Needed: 500,000 axles a year for a chair caster with two wheels that turn independently. The axle stands still in a nylon frame and carries one nylon wheel on each end. Distances are from its middle, the same both ways.

- Frame: a through bore of 8.0 mm, reaching to 7.3 mm. The axle must be held there against turning and sliding.
- Wheel hub: a blind bore starting at 7.5 mm, 8.1 mm wide near its mouth and 8.0 mm from 13.3 mm out to its floor at 21 mm.
- Inside each bore, two snap beads stand 7.3 mm apart across the axis. They lie between 10.8 and 13.3 mm, with a 45 degree back facing outward. The axle must let them snap on, then keep the wheel from coming off.
- Load: 400 N in all, at 16.25 mm; on uneven floor one wheel may take it all.
- Dry rooms, greased bearings.

The hub's 8.0 mm bore sets the diameter, and bending checks it. With 400 N on one wheel, the moment where the frame's grip ends is 400 × 10.25 = 4,100 Nmm, which makes 90 MPa on a 7.75 mm journal. Low-carbon cold-heading steel carries that easily, and 7.75 mm leaves 0.25 mm of play in the hub.

The middle 12 mm is a band of 8.1 mm, knurled to bite into the frame's 8 mm bore. The journals pass through that bore without scraping it.

A groove 7 mm across and 2.8 mm wide takes the beads with 0.15 mm to spare beneath them. Its outer flank, at 13.5 mm, stops the wheel. Each end tapers to 6.8 mm over 1 mm, so it enters between the beads before it spreads them. At 41 mm long, the axle stops 0.5 mm short of each hub's floor.

Both ends are alike, so it can't be fitted the wrong way round. It is cut from wire, pointed on a header, rolled and zinc plated.

The model, in CadQuery:

```python
"""Axle. Both ends alike. The knurl's crests stand 8.3 across and bite into the body; its plain band is drawn"""

import cadquery as cq

PLAY = 0.25  # on the diameter of the running fits, at a bore's narrow end; tolerances and zinc leave 0.2 at least
AXLE_BORE = 8
MOUTH = 0.5
AXLE_L, POINT_L, POINT_D = 41, 1, 6.8  # pressed in against a stop of the fixture, which also backs it for the first wheel
KNURL_D, KNURL_L = 8.1, 12  # the band before knurling
AXLE_GROOVE_D, AXLE_GROOVE_W, AXLE_HEAD = 7, 2.8, 7  # the head is the journal under the tread
AXLE_D = AXLE_BORE - PLAY
HEAD_AT = AXLE_L / 2 - AXLE_HEAD

r, end = AXLE_D / 2, AXLE_L / 2
half = [
    (KNURL_D / 2, KNURL_L / 2),
    (r, KNURL_L / 2 + MOUTH),
    (r, HEAD_AT - AXLE_GROOVE_W),
    (AXLE_GROOVE_D / 2, HEAD_AT - AXLE_GROOVE_W),
    (AXLE_GROOVE_D / 2, HEAD_AT),
    (r, HEAD_AT),
    (r, end - POINT_L),
    (POINT_D / 2, end),
    (0, end),
]
axle = (
    cq.Workplane("XZ")
    .polyline(half + [(x, -z) for x, z in reversed(half)])
    .close()
    .revolve(360, (0, 0), (0, 1))
)

result = axle
```
